Behind a console's air socket, five air lines must seal on the nipples of a plug that is pulled and refitted daily. Datum: the socket's flat back face, at the middle nipple. The nipples are 3.8 mm in diameter, 7.5 mm apart in a row, and reach 6 mm past that face. Each seals in an O-ring of 3.55 x 1.8 mm, and round each the socket has a lip, 0.8 mm long and at most 6.35 mm across, that can enter this part. Two 2.9 mm screws come through the socket 32 mm to each side and reach 11.5 mm past the face. Five tubes of 4 mm bore leave at the back, each held by a 2.5 mm wide cable tie. The air runs from -70 to 130 kPa. We need 3,000 a year.

A good seal needs a round, smooth gland at a true place. ABS is injection moulded here with one core pin per gland, so no parting line crosses the sealing face.

The glands are 6.5 mm in diameter. Round a 3.8 mm nipple that leaves 1.35 mm for the 1.8 mm cord, a squeeze of 25 %. They are 3.2 mm deep; the socket's lip fills 0.8 and keeps the ring in, and the ring fills about 82 % of the rest. The diameter must hold to 0.07 mm. At this pitch only 1 mm of wall stands between glands.

Behind each gland a 4.5 mm bore clears the nipple and ends 0.5 mm past its tip. A spigot 9 mm long, tapering from 4.6 to 4.1 mm, takes the tube. The screws bite in two bosses 12 mm long, joined by a rib and a 2 mm plate that lies on the socket.

The part in CadQuery (millimetres):

```python
"""Seal block. The socket's two screws draw it onto the socket. Each gland is formed by one pin, without a parting line, and ends in a spigot for a 4 mm bore tube.
X runs along the row from the middle nipple, and Z points out of the console; the socket's back face, on which the part lies, is at z = -7.5."""

import math
import cadquery as cq

DRAFT = 1  # degrees, on moulded walls
SLOPE = math.tan(math.radians(DRAFT))
PIN_SLOPE = math.tan(math.radians(0.7))  # in bores
BOSS_D = 6
PILOT = 2.3
AIR_SCREW = 32
PORT_PITCH = 7.5
SOCKET_DEEP = 7.5
SOCKET_WALL = 2
SLEEVE_WALL = 1.5
NIPPLE_L = 13.5
TIP_BORE = 4.5
GLAND_D = 6.5
GLAND_W = 2.4
GLAND_LIP = 0.8
GLAND_Z, SEAL_FLOOR = -SOCKET_DEEP - GLAND_LIP - GLAND_W / 2, -NIPPLE_L - 0.5 - SLEEVE_WALL
SEAL_PLATE, SEAL_BOSS, SEAL_SPIGOT = (72, 13), 12, 9
PORTS = [PORT_PITCH * (2 - k) for k in range(5)]


def inward(z):
    """A workplane at height z that looks into the console."""
    return cq.Workplane(cq.Plane(origin=(0, 0, z), xDir=(1, 0, 0), normal=(0, 0, -1)))


def cones(xs, z, bottom, top, height):
    """Upright cones at each x of the row, with their bottom at height z."""
    cone = cq.Solid.makeCone(bottom, top, height)
    return (
        cq.Workplane("XY", origin=(0, 0, z))
        .pushPoints([(x, 0) for x in xs])
        .eachpoint(lambda loc: cone.moved(loc), True)
    )


back, gland, span = -SOCKET_DEEP - SOCKET_WALL, GLAND_LIP + GLAND_W, PORTS[0] - PORTS[-1]
block = inward(-SOCKET_DEEP).slot2D(*SEAL_PLATE).extrude(SOCKET_WALL)
for bore, floor in ((GLAND_D, -SOCKET_DEEP - gland - SLEEVE_WALL), (TIP_BORE, SEAL_FLOOR)):
    width = bore + 2 * SLEEVE_WALL
    block = block.union(inward(back).slot2D(span + width, width).extrude(back - floor, taper=DRAFT))

# a rib from boss to boss
block = block.union(
    inward(back).rect(2 * AIR_SCREW, SLEEVE_WALL).extrude(back - SEAL_FLOOR - 0.5, taper=DRAFT)
)

screws, boss_end = (-AIR_SCREW, AIR_SCREW), -SOCKET_DEEP - SEAL_BOSS
block = block.union(cones(screws, boss_end, BOSS_D / 2, BOSS_D / 2 + SEAL_BOSS * SLOPE, SEAL_BOSS))
block = block.cut(cones(screws, boss_end, PILOT / 2 + SEAL_BOSS * PIN_SLOPE, PILOT / 2, SEAL_BOSS))

spigot_end, bore_floor = SEAL_FLOOR - SEAL_SPIGOT, SEAL_FLOOR + SLEEVE_WALL
block = (
    block.union(cones(PORTS, spigot_end, 2.05, 2.3, SEAL_SPIGOT))
    .cut(cones(PORTS, spigot_end, 1.2, 1.05, SEAL_SPIGOT + SLEEVE_WALL))
    .cut(cones(PORTS, bore_floor, TIP_BORE / 2 - 0.05, TIP_BORE / 2, GLAND_Z - bore_floor))
    .cut(
        cones(
            PORTS,
            -SOCKET_DEEP - gland,
            GLAND_D / 2 - GLAND_W / 2 * PIN_SLOPE,
            GLAND_D / 2 + (gland - GLAND_W / 2) * PIN_SLOPE,
            gland,
        )
    )
)

result = block
```
